A bench stand's steel pillar, 31.95 mm across, needs a socket that keeps it upright in a heavy base. The base has a round recess, 70.4 mm across and 10 mm deep, with three M5 threads equally spaced on a 28 mm radius; measured from the recess floor, the pillar's foot goes 17 mm further down, where its own bolt pulls it on to a seat. A boom on the pillar reaches out 589 mm and loads it with up to 30 N m in any direction. A sliding collar must be able to come down to 62 mm above the recess floor. The stand is used indoors among flux fumes, and 2,000 sockets are needed a year.

The socket has to stop the pillar leaning, so bore length matters most. With a 32 mm bore, the play is 0.05 mm. Over 58 mm of height that lets the boom's end move 0.05 × 589/58 = 0.5 mm before the bolt's grip is counted; half the height would double it. The top stays below the collar's 62 mm limit.

It is turned from 6061 bar and painted, with the bore masked: a coat of only 0.03 mm there would take 0.06 mm off the diameter, and the pillar would no longer go in. The 70 mm flange fills the recess and is flush with the base. If the flange alone took the 30 N m, tipping on its rim, the most loaded M5 screw would carry about 390 N, which is little for its size.

The neck is 42 mm across, a 5 mm wall, and narrows to 38 mm at the top. The 10 mm counterbores fit between neck and rim with 2 mm to spare on each side. They are 6 mm deep, so the screw heads lie below the surface, with 4 mm of flange under them.

The model, in OpenSCAD:

```openscad
// Pillar socket.

$fn = 96;

flange_d = 70;
flange_h = 10;
socket_bolt_r = 28;
pillar_d = 32;

bore = pillar_d / 2;
rim = flange_d / 2;
eps = 0.01;

module cbore_hole(d, cbore_d, cbore_depth) {
    translate([0, 0, -eps])
        cylinder(d = d, h = flange_h + 2 * eps);
    translate([0, 0, flange_h - cbore_depth])
        cylinder(d = cbore_d, h = cbore_depth + eps);
}

module socket() {
    difference() {
        rotate_extrude()
            polygon([
                [bore, 0], [rim - 0.5, 0], [rim, 0.5], [rim, flange_h - 0.5], [rim - 0.5, flange_h],
                [21, flange_h], [21, 49], [19, 58], [bore + 0.5, 58], [bore, 57.5],
            ]);
        for (a = [0, 120, 240])
            rotate([0, 0, a])
                translate([socket_bolt_r, 0, 0])
                    cbore_hole(5.5, 10, 6);
    }
}

socket();
```
